This plate carries a pneumatic swivel gripper and closes its vane chamber. Datum: mounting face z 0, swivel axis x = y = 0, front −y.

- Body 64 square; the chamber housing joins at z 18.
- Machine plate: M6 on a 51 square with Ø10 sleeves entering 3 mm, or M5 cap screws from the housing side.
- Four M4 tie screws at (±27.5, ±12), heads sunk.
- Chamber Ø46, 6.5 bar; a rubber seal wipes the joint face.
- Shaft Ø16. Bearing 10×22×6 at z 7 to 13, with a circlip.
- Shaft seal: ring Ø23×1, flush with the joint face; behind it an O-ring space Ø20.6×2.
- Ø3 dowels: slip fit at (14.5, −26.5) and (0, 29), press fit at (±4.5, −16).
- Air passages with M3 plugs and 4×1 mounting-face O-rings at (±15, −10) and (±14, 27).
- M5 side holes at y ±18, z 7.5.
- Front label 43.5×11.5.
- 500 a year.

The plate is bolt pattern, bearing seat and sealing face at once, so I mill it from 6061-T6 bar. It is hard anodised and then lapped, because rubber slides on the joint face.

The 18 mm depth is used up at the corners: 3 mm for the centring sleeve, 9 mm of M6 thread and 6 mm for an M5 head. The same hole serves both ways of mounting.

With both sides of the vane under pressure, air seeps across the joint as far as the O-ring's outer wall, Ø52, and lifts the plate with 0.65 × π (52² − 16²) / 4 = 1250 N, about 310 N for each tie screw. The chamber's O-ring lies in a groove from Ø48 to Ø52. That leaves a closed land 1 mm wide round the chamber; if the groove opened into it, air would pass the vane through the groove.

The bearing rests on a shoulder of Ø18 bore, and the shaft passes below it with 0.3 mm of play in diameter. The label lies in a recess 0.5 mm deep.

The model, in CadQuery:

```python
"""Flange."""

import cadquery as cq


class Drilling:
    """A drilled hole; depths count from its mouth."""

    def __init__(self, d, depth, tap=0, ream=0, length=0, seat=(), mouth=0):
        self.d = d
        self.depth = depth
        self.tap = tap
        self.ream = ream
        self.length = length  # of the thread or the reamed part
        self.seat = seat  # counterbore: diameter, depth
        self.mouth = mouth  # chamfer


RUN = 0.04
LEAD = 0.5
BREAK = 0.3
JOURNAL_PLAY = 0.3
LIGHT_PRESS = 0.02
GLAND_W = 2
SMALL_GLAND_H = 0.75
CLIP_GROOVE_W = 1.1
DOWEL_D = 3
DOWEL_HOLE = Drilling(2.8, 4.8, ream=DOWEL_D + RUN / 2, length=4.2, mouth=BREAK)  # the dowel slips in
DOWEL_SEAT = Drilling(2.8, 4.8, ream=DOWEL_D - LIGHT_PRESS, length=4.2, mouth=BREAK)  # the dowel is pressed in
SIDE, EDGE = 64, 2.5
HALF = SIDE / 2
FLANGE_L = 18


def corners(x, y):
    return [(x, y), (-x, y), (-x, -y), (x, -y)]


def pair(x, y):
    return [(x, y), (-x, y)]


def level(points, z):
    return [(x, y, z) for x, y in points]


MOUNT_PITCH = 51
MOUNTS = corners(MOUNT_PITCH / 2, MOUNT_PITCH / 2)
CENTRING_D = 10
CENTRING_L = 6
MOUNT_HOLE = Drilling(5.1, FLANGE_L + 1, tap=6, length=14.5, seat=(CENTRING_D, CENTRING_L / 2), mouth=BREAK)
MOUNT_SEAT_D, MOUNT_SEAT_H = 10, 6  # for ISO 4762 M5
SIDE_HOLE_Y, SIDE_HOLE_AT = 18, 7.5
SIDE_HOLE = Drilling(4.3, HALF + 1, tap=5, length=10, mouth=BREAK)  # passes M4 (ISO 273 fine), and is within the core of M5-6H
LABEL_L = 43.5
LABEL_W = 11.5
LABEL_MARGIN = 0.4
LABEL_SINK = 0.5
TIES = corners(27.5, 12)
TIE_SEAT = Drilling(4.5, FLANGE_L + 1, seat=(7.4, 4.5))
FLANGE_DOWELS = [(14.5, -26.5), (0, 29)]
TAIL_BEARING, TAIL_BEARING_AT = (10, 22, 6), 7  # 6900
BORE_CLIP_D = 23  # its groove
AIR_D = 2.5
SWIVEL_INLETS, GALLERIES = pair(15, -10), pair(14, 27)  # direct ports
DIRECT_PORT = Drilling(AIR_D, FLANGE_L + 3, tap=3, length=6, seat=(5.9, SMALL_GLAND_H))  # M3
HUB_D = 16
JOURNAL_BORE = HUB_D + JOURNAL_PLAY
COVER_GLAND_D, COVER_GLAND_H = 52, 1.2  # outside a closed land, so that no air passes the vane through it
SLIPPER_T, SLIPPER_GLAND_H = 1, 1.3  # PTFE rings, each pressed on by an O-ring with 13% squeeze
CORNER_SEAL_D = 23
CORNER_GLAND_D = HUB_D + 2 * (SLIPPER_T + SLIPPER_GLAND_H)
DIVIDER_DOWELS = pair(4.5, -16)
SHOULDER_W, SHOULDER_RELIEF = 2, 0.5
Z = (0, 0, 1)


def turned(points):
    """Revolves a line of (diameter, station) points, which starts and ends on the axis."""
    return cq.Workplane("XZ").polyline([(d / 2, s) for d, s in points]).close().revolve(360, (0, 0), (0, 1))


def land(d, start, end, first=0, last=0):
    """A diameter between two stations; chamfers are positive on a shaft and negative in a bore."""
    return ([(d - 2 * first, start)] if first else []) + [(d, start + abs(first)), (d, end - abs(last))] + ([(d - 2 * last, end)] if last else [])


def groove(d, root, middle, width=GLAND_W):
    return [(d, middle - width / 2), (root, middle - width / 2), (root, middle + width / 2), (d, middle + width / 2)]


def grooved(line, *grooves):
    """A land with grooves in it."""
    return sorted(line + sum(grooves, []), key=lambda point: point[1])


def drill(body, hole, way, mouths):
    """Cuts a Drilling at each mouth."""
    steps = [hole.seat] if hole.seat else []
    steps += [(hole.tap or hole.ream, hole.length)] if hole.length else []
    line, start = [], 0
    for d, end in steps + [(hole.d, hole.depth)]:
        line += land(d, start, end, 0 if line else -hole.mouth)
        start = end
    tool = turned([(0, 0), *line, (0, hole.depth + 0.3 * hole.d)]).val()
    for mouth in mouths:
        body = body.cut(tool.moved(cq.Plane(origin=mouth, normal=way).location))
    return body


seat_d, seat_end, gland_end = TAIL_BEARING[1], TAIL_BEARING_AT + TAIL_BEARING[2], FLANGE_L - SLIPPER_T
flange = (
    cq.Workplane("XY")
    .rect(SIDE, SIDE)
    .extrude(FLANGE_L)
    .edges("|Z")
    .chamfer(EDGE)
    .faces("<Z or >Z")
    .edges()
    .chamfer(BREAK)
    .faces(">Z")
    .workplane()
    .circle(COVER_GLAND_D / 2)
    .circle(COVER_GLAND_D / 2 - GLAND_W)
    .cutBlind(-COVER_GLAND_H)
    .pushPoints(MOUNTS)
    .cskHole(MOUNT_SEAT_D, MOUNT_SEAT_D + 2 * BREAK, 90, depth=MOUNT_SEAT_H)
)

bore = (
    grooved(land(seat_d, 0, seat_end, -LEAD), groove(seat_d, BORE_CLIP_D, TAIL_BEARING_AT - CLIP_GROOVE_W / 2, CLIP_GROOVE_W))
    + land(seat_d - 2 * SHOULDER_W, seat_end, seat_end + SHOULDER_RELIEF)
    + land(JOURNAL_BORE, seat_end + SHOULDER_RELIEF, gland_end - GLAND_W)
    + land(CORNER_GLAND_D, gland_end - GLAND_W, gland_end, 0, -BREAK)
    + land(CORNER_SEAL_D, gland_end, FLANGE_L)
)
flange = flange.cut(turned([(0, 0), *bore, (0, FLANGE_L)]))

flange = drill(flange, MOUNT_HOLE, Z, level(MOUNTS, 0))
flange = drill(flange, TIE_SEAT, Z, level(TIES, 0))
flange = drill(flange, DIRECT_PORT, Z, level(SWIVEL_INLETS + GALLERIES, 0))
flange = drill(flange, DOWEL_HOLE, (0, 0, -1), level(FLANGE_DOWELS, FLANGE_L))
flange = drill(flange, DOWEL_SEAT, (0, 0, -1), level(DIVIDER_DOWELS, FLANGE_L))
for side in (1, -1):
    flange = drill(flange, SIDE_HOLE, (-side, 0, 0), [(side * HALF, y, SIDE_HOLE_AT) for y in (SIDE_HOLE_Y, -SIDE_HOLE_Y)])

label = (
    cq.Workplane("XZ", origin=(0, -HALF, FLANGE_L / 2))
    .slot2D(LABEL_L + 2 * LABEL_MARGIN, LABEL_W + 2 * LABEL_MARGIN)
    .extrude(-LABEL_SINK)
)

result = flange.cut(label)
```
